An upright is needed for each of the two right-hand corners of a workshop 3D printer's frame, 80 a year, to join slotted 60 x 60 mm beams and carry an emergency stop. Measured from its underside and the frame's outer faces, the beams fill 0 to 60 and 1594 to 1654 mm, door hinges are screwed on 45 mm in, a 15 mm wide lift rail covers the line 45 mm in on an inner face, and the stop's 60 mm box is centred at 915 mm on an outer face, its lead coming through from the opposite face in an 8 mm sleeve. The castor's plate below has two M8 screws on a diagonal of a 30 mm square, the other diagonal at the rear than at the front, and on uneven ground two posts may carry all 530 kg, 530 x 9.81 / 2 = 2600 N each.

Beams, hinges, rail and stop box all fasten to this post, so I want screw places on every face without drilling for each. Slotted 60 x 60 profile in 6063-T6 gives two slots a face, 15 and 45 mm in. It is sawn to 1654 mm, flush with the beams, drilled in a jig and anodised black.

The one cross hole is for the stop's lead, 900 mm up, which is inside the box's outline. It runs from slot to slot 15 mm in, because at the rear the lift rail covers the slot at 45 mm. At 8 mm it fits the sleeve and passes the 8.2 mm slot mouths without cutting their lips.

All four cores are tapped M8 at the foot, 24 mm deep. The castor's plate uses only two, but on opposite diagonals at front and rear, so one post serves both corners. The upper end is left as sawn.

The part in CadQuery (millimetres):

```python
"""Stop post: its underside is z = 0 and its centre line the z axis; the frame's outer faces are at x = 30 and y = -30, the stop's box on the latter.

BASE_Z, TOP_Z, STOP_Z and STOP_LEAD_Z are heights over the floor.
"""

import cadquery as cq

# profile series B8
GRID = 30
MOUTH, LIP = 8.2, 2.2
WIDE, KNEE, FLOOR = 16.5, 5.2, 9
CORE, TAP = 6.8, 8
WEB = 2.2

BASE_Z, TOP_Z = 90, 1744  # underside of the base, top of the upper beams
LENGTH = TOP_Z - BASE_Z
OUTER_SLOT = GRID / 2
STOP_Z = 1005
STOP_LEAD_Z = STOP_Z - 15
STOP_LEAD_HOLE = 8


def slot_corners():
    """A T-slot as (across, depth under the face)."""
    half = [(MOUTH / 2, -1), (MOUTH / 2, LIP), (WIDE / 2, LIP), (WIDE / 2, KNEE), (WIDE / 2 - FLOOR + KNEE, FLOOR)]
    return half + [(-a, d) for a, d in half[::-1]]


def hollow_corners():
    """The hollow between two columns of cells, in a profile of 2 by 2 cells."""
    h = GRID
    neck, room, knee = GRID / 2 - WIDE / 2 - WEB, FLOOR, KNEE + 0.45 * WEB
    arm = [(room, h - knee - room + neck), (neck, h - knee), (neck, h - WEB), (-neck, h - WEB), (-neck, h - knee), (-room, h - knee - room + neck)]
    return arm + [(-a, -b) for a, b in arm]


post = (
    cq.Workplane("XY")
    .rect(2 * GRID, 2 * GRID)
    .extrude(LENGTH)
    .edges("|Z")
    .fillet(LIP)
)

# T-slots, two on each side
for x in (-GRID / 2, GRID / 2):
    slot = (
        cq.Workplane("XY")
        .polyline([(x + a, GRID - d) for a, d in slot_corners()])
        .close()
        .extrude(LENGTH)
    )
    for angle in (0, 90, 180, 270):
        post = post.cut(slot.rotate((0, 0, 0), (0, 0, 1), angle))

# hollows between the cells
hollow = cq.Workplane("XY").polyline(hollow_corners()).close().extrude(LENGTH)
post = post.cut(hollow.union(hollow.rotate((0, 0, 0), (0, 0, 1), 90)))

# core holes, tapped at the start
cores = cq.Workplane("XY").rarray(GRID, GRID, 2, 2).circle(CORE / 2).extrude(LENGTH)
taps = cq.Workplane("XY").rarray(GRID, GRID, 2, 2).circle(TAP / 2).extrude(3 * TAP)
post = post.cut(cores).cut(taps)

stop_lead = (
    cq.Workplane("XZ")
    .moveTo(GRID - OUTER_SLOT, STOP_LEAD_Z - BASE_Z)
    .circle(STOP_LEAD_HOLE / 2)
    .extrude(GRID, both=True)
)

result = post.cut(stop_lead)
```
